- Holds six live terminals apart from each other and from an earthed metal box. 30,000 a year.
- Datum: the block's centre, z up from its underside.
- Box: two posts with M4 threads at (±11, 0), their tops at z 0. The floor lies 10 below. The room is over 100 square.
- Terminals: M5 hexagon screws 25 long, heads 8 across flats and 3.5 high, pointing up at x -22, 0 and 22, y ±11. Flat links 10 wide join them in pairs.
- Nuts are tightened to 2 Nm from above with one spanner.
- Up to 690 V between terminals and 10.5 A in each.
- Hot, sometimes damp air. The clamping must not relax.

Clamped joints on a plastic that creeps would work loose and overheat, so the block is a thermoset, BMC, pressed from a weighed charge in a heated mould.

It measures 68 x 42 x 12 mm. Each stud comes in from below, through a 5 mm web that its nut clamps. Its head sits in a hexagon pocket 8.5 mm across flats, which keeps it from turning while the nut is tightened from above. The pocket is 7 mm deep and the head 3.5 high, so live metal ends 3.5 mm inside the underside.

The two fixing screws are earthed through the box. Their heads sit in recesses 7 mm deep, 3 mm below the top face and away from the links. Sides and pockets have 1.5° of draft so that the piece leaves the mould.

The part in OpenSCAD (millimetres):

```openscad
// Terminal block.

$fn = 96;

DRAFT = 1.5;
CLEAR_4 = 4.5;
SIDES = [-1, 1];
STUD_PITCH = 22;
BLOCK = [68, 42, 12];
BLOCK_WEB = 5;
STUDS = [for (j = SIDES, i = [-1, 0, 1]) [i * STUD_PITCH, j * STUD_PITCH / 2]];
POSTS = [for (s = SIDES) [s * STUD_PITCH / 2, 0]];

length = BLOCK[0];
width = BLOCK[1];
high = BLOCK[2];
corner = 5;
top_fillet = 1;
stud_flat = 4.25;  // from the stud's axis to a flat of the head's pocket, at the underside
eps = 0.01;

// Cone from z = 0 to h, carried on at the same slope below and above
module cone(r1, r2, h, below = 0, above = 0) {
    slope = (r2 - r1) / h;
    translate([0, 0, -below])
        cylinder(r1 = r1 - below * slope, r2 = r2 + above * slope, h = h + below + above);
}

// One drafted corner of the block, with the fillet at its top
module corner_post() {
    z = high - top_fillet;
    r = corner - z * tan(DRAFT) - top_fillet / cos(DRAFT);
    steps = 16;
    rotate_extrude()
        polygon(concat(
            [[0, 0], [corner, 0]],
            [for (i = [0 : steps])
                let (a = DRAFT + (90 - DRAFT) * i / steps)
                [r + top_fillet * cos(a), z + top_fillet * sin(a)]],
            [[0, high]]
        ));
}

module body() {
    hull()
        for (x = SIDES, y = SIDES)
            translate([x * (length / 2 - corner), y * (width / 2 - corner), 0])
                corner_post();
}

module stud_cut() {
    depth = high - BLOCK_WEB;
    // keeps the stud's head from turning
    cone(stud_flat / cos(30), (stud_flat - depth * tan(DRAFT)) / cos(30), depth,
         below = eps, $fn = 6);
    cone(2.5, 2.7, high, below = eps, above = eps);
}

module post_cut() {
    translate([0, 0, BLOCK_WEB])
        cone(4, 4.2, high - BLOCK_WEB, above = eps);
    cone(CLEAR_4 / 2, CLEAR_4 / 2 + 0.1, BLOCK_WEB, below = eps, above = eps);
}

difference() {
    body();
    for (p = STUDS)
        translate(p) stud_cut();
    for (p = POSTS)
        translate(p) post_cut();
}
```
